- Drives one rubber track of a remote-control slope mower; 800 needed a year.
- Datum: the shaft's axis and the track's middle plane.
- Shaft: 25 mm, from a shoulder 33 mm inboard of the middle plane to an end 32 mm outboard. Key 8 × 7 × 56 mm, sunk 4 mm. A 36 mm washer and an M10 screw close the end.
- Track: 60 mm pitch, 10 mm thick, with its cords 4 mm above the inner face. Pockets right through it are 37 mm long and 22 mm wide. Guide teeth stand 16 mm each side of the middle plane and reach 24 mm inward.
- One turn must move the track 660 mm.
- Peak torque is 110 N m, both ways: a track pull of 1,050 N.
- Mud and grit pack into everything nearby.

660 mm a turn at 60 mm pitch means 11 teeth. The cords then run at 105 mm radius, so the rim is 101 mm.

Teeth, rim, web and hub in one piece suit a sand casting, and ductile iron stands the shocks. The mould parts at the middle plane, with draft both ways. Only the hub is machined: faced, bored and broached.

- The rim is 22 mm wide, 5 mm clear of the guide teeth on each side.
- Teeth are 18 mm wide and about 26 mm thick at the rim, so they enter the pockets freely with mud about. They stand 11 mm high, through the full belt.
- The hub is 66 mm long, 1 mm more than the shaft, so the washer clamps the hub and not the shaft's end.
- Key pressure is 110 N m / 12.5 mm = 8.8 kN over 48 × 3 mm, or 61 MPa: low for this iron.
- Four windows in the 10 mm web save metal and let mud through.

The part in CadQuery (millimetres):

```python
"""Sprocket."""

import math
import cadquery as cq

TEETH = 11
ROOT_R = 101
TIP_R = 112
SPROCKET_W = 22
RIM_R, WEB_T, WINDOWS, WINDOW_R, SPOKE_W = 88, 10, 4, (42, 80), 26
SPROCKET_HUB_D = 46
SPROCKET_HUB_L = 66
SHAFT_D = 25
KEY_W = 8
KEYWAY_TO = 15.8


def drafted(section, half, grow):
    """A prism above z = 0, from section(0) to section(grow) at its end."""
    top = section(grow).moved(cq.Location((0, 0, half)))
    return cq.Workplane("XY").placeSketch(section(0), top).loft(ruled=True)


def tooth(grow):
    return (
        cq.Sketch()
        .polygon([
            (ROOT_R - 6, -16 - grow),
            (TIP_R + grow, -7 - grow),
            (TIP_R + grow, 7 + grow),
            (ROOT_R - 6, 16 + grow),
            (ROOT_R - 6, -16 - grow),
        ])
        .vertices(">X")
        .fillet(4 + grow)
    )


def window(grow):
    inner, outer = WINDOW_R
    middle = SPOKE_W / 2 - grow + outer / 2
    return (
        cq.Sketch()
        .circle(outer + grow)
        .circle(inner - grow, mode="s")
        .push([(middle, middle)])
        .rect(outer, outer, mode="i")
        .reset()
        .vertices()
        .fillet(7 + grow)
    )


def sprocket_casting():
    """The sprocket as cast, parted at z = 0."""
    w, web, hub_r, end, draft = SPROCKET_W / 2, WEB_T / 2, SPROCKET_HUB_D / 2, SPROCKET_HUB_L / 2, math.tan(math.radians(2))
    rounds = [(ROOT_R - w * draft, w, 2), (RIM_R, w, 2), (RIM_R - 1, web, 3), (hub_r + 1, web, 5)]

    profile = cq.Sketch().polygon([
        (0, 0),
        (ROOT_R, 0),
        *((r, z) for r, z, _ in rounds),
        (hub_r + 1 - (end - web) * draft, end),
        (0, end),
        (0, 0),
    ])
    for r, z, radius in rounds:
        profile = profile.reset().vertices(cq.selectors.NearestToPointSelector((r, z, 0))).fillet(radius)

    half = cq.Workplane("XZ").placeSketch(profile.reset()).revolve(360, (0, 0, 0), (0, 1, 0))

    one_tooth = drafted(tooth, w - 2, -0.4)
    for k in range(TEETH):
        half = half.union(one_tooth.rotate((0, 0, 0), (0, 0, 1), 360 / TEETH * k))

    one_window = drafted(window, web + 1, 0.3)
    for k in range(WINDOWS):
        half = half.cut(one_window.rotate((0, 0, 0), (0, 0, 1), 360 / WINDOWS * k))

    return half.mirror("XY", union=True)


# The bore, with a 0.8 chamfer at each mouth
body = (
    sprocket_casting()
    .faces(">Z")
    .workplane(origin=(0, 0, 0))
    .hole(SHAFT_D)
    .faces("<Z or >Z")
    .edges(cq.selectors.RadiusNthSelector(0))
    .chamfer(0.8)
)

keyway = cq.Workplane("XY").box(KEYWAY_TO, KEY_W, SPROCKET_HUB_L, centered=(False, True, True))

result = body.cut(keyway)
```
